A toy drone's tail light needs a lens that turns the light of two white LEDs red and closes an opening in the 1.1 mm body wall, whose outer face there is a nearly upright cylinder of 60 mm radius. From the middle of the opening's lower edge on that face, the opening is 12.0 mm wide at the bottom and 12.1 mm at the top, 4.0 mm high, and open upward until the upper shell closes it; inside, two upright ribs 0.9 mm thick stand square to the wall 7 mm either side of the middle, slotted from the wall to 2.6 mm behind the outer face, and the LED board is 4.7 mm behind that face. The lens must neither fall out in the parcel nor give way to a finger, and 100,000 are needed a year.

The lens has to pass light, colour it and stay put, so I mould it in red-tinted polycarbonate, which also stands knocks at this thickness. No paint is needed.

The visible body is 11.8 mm wide at its foot and 3.9 mm high, which leaves 0.1 mm of play a side and below. Its ends spread upward by 1°, like the opening, so it drops in from above. It is about 1.5 mm thick and follows the 60 mm curve, so it lies almost flush.

Two flanges, about 1.1 mm thick, reach 8.5 mm either side of the middle. They pass behind the wall, which stops the lens from coming out, and sit in the slots of the ribs, which stop it from being pushed in. The upper shell then shuts the way up. That holds it without glue or screws.

The flanges' upright edges, 4.8 and 8.5 mm from the middle at the top, have 1° of draft like the other faces, which makes each flange 0.07 mm narrower a side at its foot. Without draft they would rub on the mould along the whole 3.9 mm draw.

The part in CadQuery (millimetres):

```python
"""Tail lens. The origin is the drone's: the middle of the opening's lower edge, on the wall's outer face, lies at about (-62, 0, 30.5). X points into the body, Z up."""

import math
import cadquery as cq

WALL = 1.1
DRAFT = 1
PLAY = 0.1
KEEL_Z = 24  # well below the lens
CHINE_Z = 30.5  # the opening's lower edge
RIM_Z = 34.5  # seam between the shells
PLAN = [(69.5, 0, 50), (67.5, 14.5, 9), (58, 22.6, 14), (42, 24.4, 80), (20, 25.6, 8), (13, 23.4, 6), (-32, 22.3, 300), (-55.5, 21.3, 7), (-61, 14, 12), (-62.5, 0, 60)]
TOWER_Z = 37  # well above the lens
TAIL_LENS_W = 12


def lean(height, angle=DRAFT):
    return abs(height) * math.tan(math.radians(angle))


def both_sides(half):
    """The corners of a left half, followed by their mirror images."""
    return [*half, *((x, -y, r) for x, y, r in reversed(half) if y)]


def outline(corners, inset=0, z=0):
    """A closed wire round the corners (x, y, radius), which run anticlockwise, moved inward by inset."""
    points, arcs = [cq.Vector(x, y, 0) for x, y, _ in corners], []
    for k, (point, corner) in enumerate(zip(points, corners)):
        come, go = (point - points[k - 1]).normalized(), (points[(k + 1) % len(points)] - point).normalized()
        half = math.atan2(come.cross(go).z, come.dot(go)) / 2
        inward, way = cq.Vector(0, 0, 1).cross(come + go).normalized(), math.copysign(1, half)
        tip, radius = point + inward * (inset / math.cos(half)), max(corner[2] - way * inset, 0.2)
        reach = radius * math.tan(abs(half))
        arcs.append((tip - come * reach, tip + inward * (way * radius * (1 / math.cos(half) - 1)), tip + go * reach))
    path = cq.Workplane("XY", origin=(0, 0, z)).moveTo(arcs[0][0].x, arcs[0][0].y)
    for (_, middle, end), after in zip(arcs, arcs[1:] + arcs[:1]):
        path = path.threePointArc((middle.x, middle.y), (end.x, end.y)).lineTo(after[0].x, after[0].y)
    return path.close().val()


def walled(corners, *levels):
    """A solid through that outline at each (z, inset)."""
    return cq.Workplane(obj=cq.Solid.makeLoft([outline(corners, inset, z) for z, inset in levels], True))


def rib(length, width, root, tip, draft=DRAFT):
    """A tapered block, length by width at z = tip and larger at z = root."""
    more = 2 * lean(tip - root, draft)
    return (
        cq.Workplane("XY", origin=(0, 0, tip))
        .rect(length, width)
        .workplane(offset=root - tip)
        .rect(length + more, width + more)
        .loft(ruled=True)
    )


def lens_notch(inset=0):
    """The tail lens's opening in the wall, smaller by inset."""
    return rib(10, TAIL_LENS_W - 2 * inset, RIM_Z + 1, CHINE_Z + inset).translate((-63, 0, 0))


def rim_band(outer, inner, z0, z1):
    """A strip along the plan, between two insets."""
    corners = both_sides(PLAN)
    return walled(corners, (z0, outer + lean(z1 - z0)), (z1, outer)).cut(walled(corners, (z0, inner), (z1, inner + lean(z1 - z0))))


def lens_flanges():
    """The two flanges that pass behind the wall."""
    band = rim_band(WALL + 0.25, WALL + 1.4, CHINE_Z + PLAY, RIM_Z)
    # 3.7 wide at the rim and narrow downward, for the mould
    end = rib(20, 3.7 - 2 * lean(RIM_Z - KEEL_Z), TOWER_Z, KEEL_Z).translate((-60, TAIL_LENS_W / 2 + 0.65, 0))
    return [band.intersect(half) for half in (end, end.mirror("XZ"))]


lens = rim_band(0, WALL + 0.4, CHINE_Z + PLAY, RIM_Z).intersect(lens_notch(PLAY))
for flange in lens_flanges():
    lens = lens.union(flange)

result = lens
```
